Fingers must stay out of the air inlet of an alternator, and air must get in. The inlet is a ring of eight windows in a cast drum, 510 mm across. We want it covered by two equal halves, left and right, that come off separately for service.

Datum: the shaft axis and the plane through the windows' middle. Each window is 108 mm along the shaft and 140 mm round the drum; they are evenly spaced, with one straight up. The drum's plain surface runs from 80 mm before the plane to 82 mm behind it. On each side it has two M6 threads in that plane, 67.5 degrees above and below the horizontal. Inside the drum, nothing that turns reaches further than 100 mm from the axis. A terminal box passes above, 318 mm from the axis.

The set stands in a canopy, in damp moving air, and shakes. 300 halves a year.

Each half is a band of 1 mm DC01, laser-cut flat with all its openings, rolled to the drum's 255 mm radius and powder coated. Thin sheet is enough, since the drum backs it between the windows.

The band is 132 mm wide and overlaps each window by 12 mm at both edges. It spans 178 degrees, so the halves can't collide where they meet. That leaves a gap of about 9 mm, which is harmless with the turning parts 155 mm away.

The openings are slots 8 mm wide, which stop a finger. They are 50 mm long, in two rows, with 8 mm of sheet between the rows to keep the bars short. At 13 mm pitch the bars are 5 mm wide, and six of the eight windows stay more than half open.

Two 6.6 mm holes take the M6 screws. I leave out the slots next to them, so the screw heads have solid sheet to bear on.

CAD program (FreeCAD, mm):

```python
"""Inlet screen."""

import math
import FreeCAD as App
import Part
from FreeCAD import Vector

GUARD_SLOT = 8  # ISO 13857: enough where what turns is at least 20 behind the slot
SHIELD_R = 255
SCREEN_T, SCREEN_ARC = 1, 178
X = Vector(1, 0, 0)
Z = Vector(0, 0, 1)
BOTH = (-1, 1)


def pierce(d, points, way=Z, reach=7):
    """Holes through the sheet that lies at the points."""
    return [Part.makeCylinder(d / 2, 2 * reach, p - way * reach, way) for p in points]


SCREEN_SCREW_ANGLE = 67.5
INLET_BAND = (SHIELD_R, 998, 132)


def air_screen(r, middle, wide):
    """Half a rolled band with finger-proof slots.

    z runs along the shaft, x points level out to the half's own side. The plane through the windows' middle is at z = middle, here 998.
    """
    pitch = math.degrees(13 / r)
    angles = [k * pitch for k in range(-int(84 / pitch), int(84 / pitch) + 1)]

    base = Vector(0, 0, middle - wide / 2)
    band = Part.makeCylinder(r + SCREEN_T, wide, base, Z, SCREEN_ARC)
    band = band.cut(Part.makeCylinder(r, wide, base, Z))
    band = band.rotated(Vector(0, 0, 0), Z, -SCREEN_ARC / 2)

    cuts = []
    high = wide / 2 - 16
    for row in BOTH:
        low = middle + row * (wide / 4 - 4) - high / 2
        slot = Part.makeBox(6, GUARD_SLOT, high, Vector(r - 3, -GUARD_SLOT / 2, low))
        for a in angles:
            if abs(abs(a) - SCREEN_SCREW_ANGLE) > 3.5:
                cuts.append(slot.rotated(Vector(0, 0, 0), Z, a))
    for end in BOTH:
        way = App.Rotation(Z, end * SCREEN_SCREW_ANGLE).multVec(X)
        cuts += pierce(6.6, [way * r + Z * middle], way)
    return band.cut(cuts)


result = air_screen(*INLET_BAND)
Part.show(result)
```
